A tablet leans against a flat holder above a trainer's console. Your part keeps its lower edge from sliding off while the user strides and the machine shakes.

Take the middle of the holder's lower edge as datum, y up its face, z out from it toward the user. The holder's front is 232 mm wide and 124 mm high, with 26 mm corners. Two 4.2 mm tapping screws come through it from behind at x = ±60, y = 20, and stand 16 mm out of its face. The console's edge lies 2 mm below the holder, so nothing may reach down past y = 0. Tablets in their cases are up to 15 mm thick and at least 150 mm wide. As little of the screen as possible should be hidden. 20,000 a year.

The tablet needs something to stand on and something in front of it. I make both in one ABS moulding, a shallow box with 2.5 mm walls that is open toward the holder.

It is 220 mm wide and runs from y = 4 to 38. Above y = 26 the side walls are cut away and only the front wall remains, as a lip 12 mm high. Behind it is a slot 20.5 mm deep, which takes a 15 mm case with 5.5 mm to spare.

The two screws need bosses in any case, so these also carry the tablet. They stand 120 mm apart, which suits a tablet 150 mm wide, and their upper sides lie just under the slot. A tablet wider than the box stands on the cut side walls instead. The screws get nearly their whole 16 mm of thread.

The lip is kept low for the sake of the screen. With its upper edge at y = 50 it would end 26 mm above the bosses' upper sides, which is more than the border of most tablets, and would cover some of the screen. With the edge at y = 38, the 12 mm above the side walls still stop the tablet's lower edge, and hide 14 mm at most.

Lower corners are rounded by 22 mm and the front edge by 2.4 mm. The mould needs no slides.

CAD program (FreeCAD, mm):

```python
"""Tablet lip. The holder's lower edge, the brief's datum, is at y = 150 here, and its face at z = -17."""

from math import radians, tan

import FreeCAD as App
import Part
from FreeCAD import Vector

WALL = 2.5
PILOT = 3.4
TABLET_Z = (-30, -17)
TABLET_LIP = (110, 154, 188, 22)
TABLET_LIP_Z = 6
TABLET_SCREWS = [(-60, 170), (60, 170)]


def panel(half, y0, y1, r, inset=0, z=0):
    """A rounded rectangle at height z, moved in by inset."""
    x = half - r
    centres = [(x, y1 - r), (-x, y1 - r), (-x, y0 + r), (x, y0 + r)]
    arcs = [
        Part.makeCircle(r - inset, Vector(cx, cy, z), Vector(0, 0, 1), 90 * i, 90 * (i + 1))
        for i, (cx, cy) in enumerate(centres)
    ]
    edges = []
    for arc, following in zip(arcs, arcs[1:] + arcs[:1]):
        start = arc.valueAt(arc.LastParameter)
        end = following.valueAt(following.FirstParameter)
        edges += [arc, Part.makeLine(start, end)]
    return Part.Wire(edges)


def block(corners, low, high, wall=0, draft=2):
    """A drafted block. With wall: the room inside it, open below."""
    levels = low - bool(wall), high - wall
    sections = [panel(*corners, wall + (z - low) * tan(radians(draft)), z) for z in levels]
    return Part.makeLoft(sections, True, True)


def rod(d, point, start, end, draft=0):
    """A cone along z, d across at start, widening toward end by draft."""
    height = end - start
    return Part.makeCone(
        d / 2, d / 2 + height * tan(radians(draft)), height, Vector(*point, start)
    )


def boss(body, point, tip, root, bore=PILOT):
    """A hollow screw boss from a wall at root."""
    return (
        body
        .fuse(rod(max(bore + 4.4, 2.5 * bore), point, tip, root + 1, draft=0.6))
        .cut(rod(bore + 0.1, point, tip, root, draft=-0.55))
    )


def tablet_lip_notch():
    return Part.makeBox(
        300, 100, 40, Vector(-150, TABLET_LIP[1] + TABLET_LIP[3], TABLET_LIP_Z - WALL - 40)
    )


half, low, high, r = TABLET_LIP
corners = (half, low, high + 40, r)

lip = block(corners, TABLET_Z[1], TABLET_LIP_Z, draft=3)
top = max(lip.Faces, key=lambda face: face.CenterOfMass.z)
lip = (
    lip.makeFillet(2.4, top.Edges)
    .cut(block(corners, TABLET_Z[1], TABLET_LIP_Z, WALL, draft=3))
    .cut(Part.makeBox(300, 100, 100, Vector(-150, high, -50)))
    .cut(tablet_lip_notch())
)
for screw in TABLET_SCREWS:
    lip = boss(lip, screw, TABLET_Z[1], TABLET_LIP_Z - WALL)

result = lip.removeSplitter()
Part.show(result)
```
